Close the top of a dry electronics can that works 100 m down in fresh water, with 1.0 MPa outside and air inside. The can's tube is 274 mm outside; its mouth is bored to 250 mm for a depth of 30 mm, then to 246, and its end face has eight M6 threads on a 262 mm circle. Nine fittings pass through the lid, each sealing on its outer face: six sockets, a depth sensor and a vent valve with M16 stems, and a mains socket with an M20 stem. The sockets need room for a spanner and a hand. An M8 earth screw goes in from outside. The lid must come off again after months under water, without prying at its seals. Two are needed a year.

Water presses the lid on with 1.0 MPa × π/4 × 250² = 49 kN, so the screws only have to hold it on the surface. A 14 mm flange rests on the tube's end, and a solid 26 mm spigot enters the bore. Together they are 40 mm thick, and a plain disc of that thickness would see about 13 MPa. That leaves plenty for the holes in 6061-T6.

Two O-rings of 4 mm sit in grooves round the spigot, squeezed by a fifth. The spigot is 249.9 mm across, 0.1 mm under its bore.

All nine ports lie on one circle of 88 mm radius, 60 mm apart, which leaves room for spanners. Four M6 threads in the flange, between the screw holes, jack the lid off evenly. It is turned from bar, then drilled and tapped, and hard anodised with the threads and the earth screw's seat masked.

CAD program (build123d, mm):

```python
"""Pod lid, drawn spigot up: z = 0 is the flange's face that rests on the tube. It goes on upside down, turned over about x, so the ports' y is reversed here."""

from math import cos, pi, radians, sin, tan
from build123d import *

Z = Vector(0, 0, 1)
CUT = Mode.SUBTRACT
G3_8, G1_2, G3_4, G1, G3 = 16.662, 20.955, 26.441, 33.249, 87.884  # ISO 228 pipe threads
PITCH = {4: 0.7, 5: 0.8, 6: 1, 8: 1.25, 10: 1.5, 12: 1.75, 16: 2, 20: 2.5, 24: 3, G3_8: 1.337, G1_2: 1.814, G3_4: 1.814, G1: 2.309, G3: 2.309}
CORE = {4: 3.3, 5: 4.2, 6: 5, 8: 6.8, 10: 8.5, 12: 10.2, 16: 14, 20: 17.5, 24: 21, G3_8: 15, G1_2: 19, G3_4: 24.5, G1: 30.5}
CLEAR = {4: 4.5, 5: 5.5, 6: 6.6, 8: 9, 10: 11, 12: 13.5, 16: 17.5, 20: 22}
EARTH_THREAD = (8, 14)
CAN_D = 274
CAN_SEAT = 250
CAN_SCREW_R = 131
CAN_SCREWS = 8
CAP_T, SPIGOT_L, SPIGOT_PLAY = 14, 26, 0.1
O_GROOVE = (243.6, 4.8)
O_GROOVE_ZS = (8, 18)
JACK_THREADS = 4
LID_FITTINGS = {"Socket": (16, 50), "Mains socket": (20, 55), "Power socket": (50, 115), "Depth sensor": (16, 70), "Vent valve": (16, 25)}  # stem, height
POWER_THREAD = (6, 14)
POD_FITTINGS, POD_PORT_R = [*["Socket"] * 4, "Mains socket", "Socket", "Socket", "Depth sensor", "Vent valve"], 88
POD_PORTS = [(POD_PORT_R * cos(2 * pi * k / len(POD_FITTINGS)), POD_PORT_R * sin(2 * pi * k / len(POD_FITTINGS)), name) for k, name in enumerate(POD_FITTINGS)]


def facing(x, y, z, way, across=None):
    """A place whose z axis points along way."""
    return Plane((x, y, z), x_dir=across, z_dir=way).location


def circle_of(radius, count, start=0.5):
    return [(radius * cos(2 * pi * (k + start) / count), radius * sin(2 * pi * (k + start) / count)) for k in range(count)]


def turn(profile, mode=Mode.ADD):
    """Revolves the points (radius, z) about z, into the part at hand."""
    revolve(Plane.XZ * Face(Wire.make_polygon(profile)), Axis.Z, mode=mode)


def bore(d, depth, places):
    """Flat-bottomed holes that go in against each place's z."""
    with Locations(*places):
        Cylinder(d / 2, depth, align=(Align.CENTER, Align.CENTER, Align.MAX), mode=CUT)


def drill(d, depth, places):
    """Blind holes that end in the drill's point."""
    with BuildPart(mode=Mode.PRIVATE) as hole:
        turn([(0, 0), (0, -depth - d / 2 / tan(radians(59))), (d / 2, -depth), (d / 2, 0)])
    with Locations(*places):
        add(hole.part, mode=CUT)


def tap(d, depth, places):
    """Blind threads, drilled three pitches deeper."""
    drill(CORE[d], depth + 3 * PITCH[d], places)
    bore(d, depth, places)


def oblong(x0, x1, y0, y1):
    return [(x0, y0), (x1, y0), (x1, y1), (x0, y1)]


def groove(d, width, z, outside):
    turn(oblong(d / 2, outside, z - width / 2, z + width / 2), CUT)


CAN_SCREW_POINTS = circle_of(CAN_SCREW_R, CAN_SCREWS)
CAP_PROFILE = [(0, -CAP_T), (CAN_D / 2 - 1, -CAP_T), (CAN_D / 2, 1 - CAP_T), (CAN_D / 2, 0), ((CAN_SEAT - SPIGOT_PLAY) / 2, 0),
               ((CAN_SEAT - SPIGOT_PLAY) / 2, SPIGOT_L - 1), ((CAN_SEAT - SPIGOT_PLAY) / 2 - 1, SPIGOT_L), (0, SPIGOT_L)]


def can_cap():
    """The lid's body before its ports and earth thread, in the part at hand: a flange, with threads to jack it off the tube, and a spigot with two O-ring grooves."""
    turn(CAP_PROFILE)
    for z in O_GROOVE_ZS:
        groove(*O_GROOVE, z, CAN_D / 2)
    bore(CLEAR[6], CAP_T, [Pos(*p) for p in CAN_SCREW_POINTS])
    bore(6, CAP_T, [Pos(*p) for p in circle_of(CAN_SCREW_R, JACK_THREADS, 0)])


ports = [(x, y, LID_FITTINGS[name][0]) for x, y, name in POD_PORTS]
flange_screws = ()

with BuildPart() as lid:
    can_cap()
    for x, y, d in ports:
        bore(d, CAP_T + SPIGOT_L, [Pos(x, -y, SPIGOT_L)])
    tap(*EARTH_THREAD, [facing(0, 0, -CAP_T, -Z)])
    if flange_screws:
        tap(*POWER_THREAD, [facing(x, -y, -CAP_T, -Z) for x, y in flange_screws])

result = lid.part
```
